A carriage slides 0.8 mm above the flat, anodised top of a clean-room cylinder. The space under its middle is sucked out. Along each side something must close the gap, so that dust stays in and the suction is not wasted.

- Groove in the carriage's underside: a dovetail 2.0 mm wide at the mouth, 2.8 mm at the back and 1.2 mm deep, 112 mm long, open at both ends until end plates close it.
- The barrel's flat reaches 4.5 mm outward from the groove's middle. A steel band lies from 3 mm inward and must not be touched.
- Pressure is slightly lower on the inner side.
- Drag must be small: the carriage has about 250 N of thrust in all.
- 5 to 60 °C, 0.5 m/s, 5 million double strokes.
- 6,000 a year.

One even section along the whole carriage means an extruded strip, cut to length. TPE is soft enough to wipe and can be extruded with foot and lip in one.

The foot fills the dovetail with 0.1 mm of play a side, so it slides in from the end by hand and cannot drop out. At 111.6 mm long, it stays 0.4 mm short of the groove.

The lip is about 0.5 mm thick at its root and 0.3 mm at its tip. It reaches 0.3 mm further down than the barrel's top, so it always bends a little; being thin and slanted, it does so with little force. It leans outward, away from the steel band. The outside air, at the higher pressure, then lies on its upper face and presses it down on the barrel. Drag and wear are to be tested.

CAD program (CadQuery, mm):

```python
"""Side wiper. x is measured from the carriage's middle, outward; z from the axis of the cylinder's bore, upward."""

import cadquery as cq

PLAY = 0.1
TOP = 18.5
CARRIAGE_L = 117
UNDER = 19.3
END_T = 2.5
YOKE_L = CARRIAGE_L - 2 * END_T
LIP_X, LIP_W, LIP_BACK, LIP_H, LIP_TIP = 11, 2, 2.8, 1.2, 0.5  # side wipers, in dovetails
LIP_GRIP = 0.3

LIP_SEAT = [(LIP_X - LIP_W / 2, UNDER), (LIP_X - LIP_BACK / 2, UNDER + LIP_H),
            (LIP_X + LIP_BACK / 2, UNDER + LIP_H), (LIP_X + LIP_W / 2, UNDER)]
LIP_FOOT = [(x + (PLAY if x < LIP_X else -PLAY), z) for x, z in LIP_SEAT]
LIP = [(LIP_X + LIP_W / 2, TOP - LIP_GRIP), (LIP_X + LIP_W / 2 + LIP_TIP, TOP - LIP_GRIP), (LIP_X, UNDER), *reversed(LIP_FOOT)]
LIP_L = YOKE_L - 0.4

wiper = cq.Workplane("XZ").polyline(LIP).close().extrude(LIP_L / 2, both=True)

result = wiper
```
